A folding two-blade propeller needs a base that bolts to its motor and carries the blades' pivots. A strap on top will tie the pivots together.

- Motor seat: a flat 27 mm across, with a centring spigot 4 mm in diameter and 3.5 mm high. Two M3 threads, 6 mm deep, lie 9.5 mm to either side on one line.
- Pivots: on the same line, 26 mm either side of the motor's axis. Blade bores are 8.1 mm.
- Stack at each pivot: spring washer 0.7 mm, PTFE washer 0.5 mm, blade boss 6.5 mm, PTFE washer 0.5 mm. The spring washer is 17 mm across.
- Strap: its underside rests above that stack. It has seats 1 mm deep, 8 mm wide at the pivots and 8.4 mm at the centre, and M4 screws at the pivots.
- Each blade pulls outward with 1.2 kN at 5,700 rpm. Lift is 54 N.
- The two pivots must lie true to the spigot, for balance.
- 800 a year.

Balance decides the layout: plate and posts are one piece of 7075-T6, and posts, outline and holes are milled in one set-up.

The plate is 70 × 18 × 4 mm with round ends. Two countersunk M3 screws hold it, so their heads stay below the blades, and a 4.02 mm hole fits the motor's spigot.

Three posts of 7.9 mm rise 9.2 mm: 8.2 mm for the stack and 1 mm into the strap. The spring washer's gap is therefore set by metal, however tight the screws are. The outer posts are tapped M4 right through. The middle one supports the strap.

With the strap holding its top, a post sees about 2.6 N m from the blade, 58 MPa. Standing alone it would see twice that, on a part that is loaded at every flight.

CAD program (FreeCAD, mm):

```python
"""Prop hub."""

import FreeCAD as App
import Part
from FreeCAD import Vector

M3_CLEAR = 3.2
WAVE_GAP = 0.7
HUB_L, HUB_W, HUB_T, HUB_SCREWS, HUB_SINK, HUB_SPIGOT = 70, 18, 4, 9.5, 6.8, 4
PIVOT_R = 26
PIVOT_D = 8
SHIM_T = 0.5
STRAP_SEAT = 1
BOSS_T = 6.5
STACK = WAVE_GAP + BOSS_T + 2 * SHIM_T  # the strap is screwed hard onto the posts, and a spring washer sets each blade's friction
HUB_POSTS, POST_D, POST_TOP = [(-PIVOT_R, 0), (0, 0), (PIVOT_R, 0)], PIVOT_D - 0.1, HUB_T + STACK + STRAP_SEAT

r = HUB_W / 2
x = HUB_L / 2 - r
slot = Part.Wire([
    Part.LineSegment(Vector(-x, -r, 0), Vector(x, -r, 0)).toShape(),
    Part.Arc(Vector(x, -r, 0), Vector(x + r, 0, 0), Vector(x, r, 0)).toShape(),
    Part.LineSegment(Vector(x, r, 0), Vector(-x, r, 0)).toShape(),
    Part.Arc(Vector(-x, r, 0), Vector(-x - r, 0, 0), Vector(-x, -r, 0)).toShape(),
])
hub = Part.Face(slot).extrude(Vector(0, 0, HUB_T))

posts = [Part.makeCylinder(POST_D / 2, POST_TOP, Vector(px, py, 0)) for px, py in HUB_POSTS]
hub = hub.multiFuse(posts).removeSplitter()

hub = hub.cut(Part.makeCylinder(HUB_SPIGOT / 2 + 0.01, POST_TOP))
for px, py in HUB_POSTS[0::2]:
    hub = hub.cut(Part.makeCylinder(2, POST_TOP, Vector(px, py, 0)))

sink_depth = (HUB_SINK - M3_CLEAR) / 2
for sx in (HUB_SCREWS, -HUB_SCREWS):
    hub = hub.cut(Part.makeCylinder(M3_CLEAR / 2, HUB_T, Vector(sx, 0, 0)))
    hub = hub.cut(Part.makeCone(M3_CLEAR / 2, HUB_SINK / 2, sink_depth, Vector(sx, 0, HUB_T - sink_depth)))

result = hub
Part.show(result)
```
